Two 21 mm cylinder bores, with mouths widened to 22.2 mm, and two 4 mm air passages end in one flat face, and all four must be sealed from each other and from outside against a clamped plate, with greased air at up to 0.6 MPa. From the centre of the face and its lower edge, the bores are at ±17.8 mm, 18.5 up, and the passages at ±27.5 mm, 31.5 up; clamping screws of 5 mm stand at ±27.5, 5.7 and ±12, 34.3. The plate will have a groove 1.6 mm wide and 1.15 deep along whatever line is chosen, a robot lays the seal in with one straight move, and 12,000 are used a year.

Four separate rings would mean four picks, and the small ones are hard to grip. One moulded nitrile piece does it all: a ring round each bore, an ear on each ring round its passage, and two bars that tie the halves together and hold them at the right distance.

Each ring is closed between bore and ear, because the two may hold different pressures. Its centre line has a radius of 11.7 mm, so the 1 mm bead stays just outside the bore's widened mouth. The ear's bead runs 3.4 mm from the passage's centre.

The bead is 1.5 mm high in a 1.15 mm groove, a squeeze of 23%. Its section of 1.5 mm² fills about four fifths of the groove's 1.84 mm², so the rubber has somewhere to go when the plate closes.

The part in OpenSCAD (millimetres):

```openscad
// Rear gasket.

$fn = 96;

BORE_Y = 17.8;
BORE_Z = 18.5;
PASSAGE_Y = 27.5;
PASSAGE_Z = 31.5;
BEAD_W = 1;
BEAD_H = 1.5;
GASKET_R = 11.7;
EAR_R = 3.4;
GASKET_BAR = 9;

module both_sides() {
    for (side = [0, 1])
        mirror([side, 0]) children();
}

// Draws a round-ended strip from a to b.
module run(a, b, width) {
    hull()
        for (p = [a, b])
            translate(p) circle(d = width);
}

module ear(grow) {
    run([BORE_Y, BORE_Z], [PASSAGE_Y, PASSAGE_Z], 2 * EAR_R + grow);
}

module bore(grow) {
    translate([BORE_Y, BORE_Z]) circle(r = GASKET_R + grow / 2);
}

// Two rings, each with an ear round its air passage, tied by two bars. A closed ring shuts its ear off from the bore.
module gasket_band(width) {
    difference() {
        union() {
            for (y = [BORE_Z - GASKET_BAR, BORE_Z + GASKET_BAR])
                translate([0, y]) square([2 * BORE_Y, width], center = true);
            both_sides() {
                difference() {
                    ear(width);
                    ear(-width);
                }
                bore(width);
            }
        }
        both_sides() bore(-width);
    }
}

linear_extrude(BEAD_H) gasket_band(BEAD_W);
```
